A printer's gantry beam is a square aluminium tube, 40 x 40 with 5 walls and sharp inner corners. At each end two M5 screws run down through the tube and clamp it to a support. Each screw is tightened to about 4 kN. We need something inside the tube so that this force doesn't bend its walls.

Interfaces, from the tube's end and its centre line:
- both screws 17 from the end, 9 to either side of the centre line, vertical;
- inner space 30 x 30;
- nothing may stand out of the tube's end.

It must go in from the end by hand and stay put until the screws are in. The gantry reverses constantly at up to 300 mm/s, so nothing may work loose. The air around it is fan-cooled. Quantity: two per beam, 120 a year.

The clamping force has to pass from the tube's upper wall to its lower one without bending them. A solid block does that if it fills the height. I make it 29.9 mm high in the 30 mm space, so that it slides in. Left dry, it misses its purpose by that 0.1 mm: a 34 mm length of the upper wall, 5 thick and 35 between the middles of the side walls, bends only about 0.09 mm under the 8 kN of both screws, so the walls would take nearly all of the force. So I fill the gap with epoxy, and the screws are tightened only once it has hardened.

Across the tube it is 29.6 mm wide, with 2 mm radii on its upright edges, so that it starts easily into the tube. Along the tube it is 34 mm long. That centres it on the screws and ends it flush with the tube.

Two 5.5 mm holes, 18 mm apart, pass the screws. The remaining 950 mm² or so carries 8 kN at about 8 MPa, so the block doesn't settle and the screws keep their tension.

It is milled from 6061, like the tube, so both grow alike. The epoxy, spread on its upper and lower faces and on the walls that they meet, also holds it until the screws are in. Two greased pins keep the holes clear and in line while it hardens.

CAD program (FreeCAD, mm):

```python
"""Beam plug. The origin is the block's middle, on the tube's centre line and 17 from its end; x runs along the tube, z up."""

import FreeCAD as App
import Part
from FreeCAD import Vector

Y_RAIL_X = 393
BEAM = 40
BEAM_WALL = 5
BEAM_HALF = 410
RISER_BOLTS = [(0, -9), (0, 9)]
CLEAR = {2: 2.4, 3: 3.4, 4: 4.5, 5: 5.5, 6: 6.6, 8: 9, 10: 11}


def make_beam_plug():
    inside = BEAM - 2 * BEAM_WALL
    # epoxy fills the 0.1 left in height, and hardens before the screws are tightened
    length, width, height = 2 * (BEAM_HALF - Y_RAIL_X), inside - 0.4, inside - 0.1
    plug = Part.makeBox(length, width, height, Vector(-length / 2, -width / 2, -height / 2))
    upright = [e for e in plug.Edges if abs(e.CenterOfMass.z) < 0.01]
    plug = plug.makeFillet(2, upright)
    # the screws that hold the beam's end clamp through it
    holes = [Part.makeCylinder(CLEAR[5] / 2, inside, Vector(x, y, -inside / 2)) for x, y in RISER_BOLTS]
    return plug.cut(holes)


result = make_beam_plug()
Part.show(result)
```
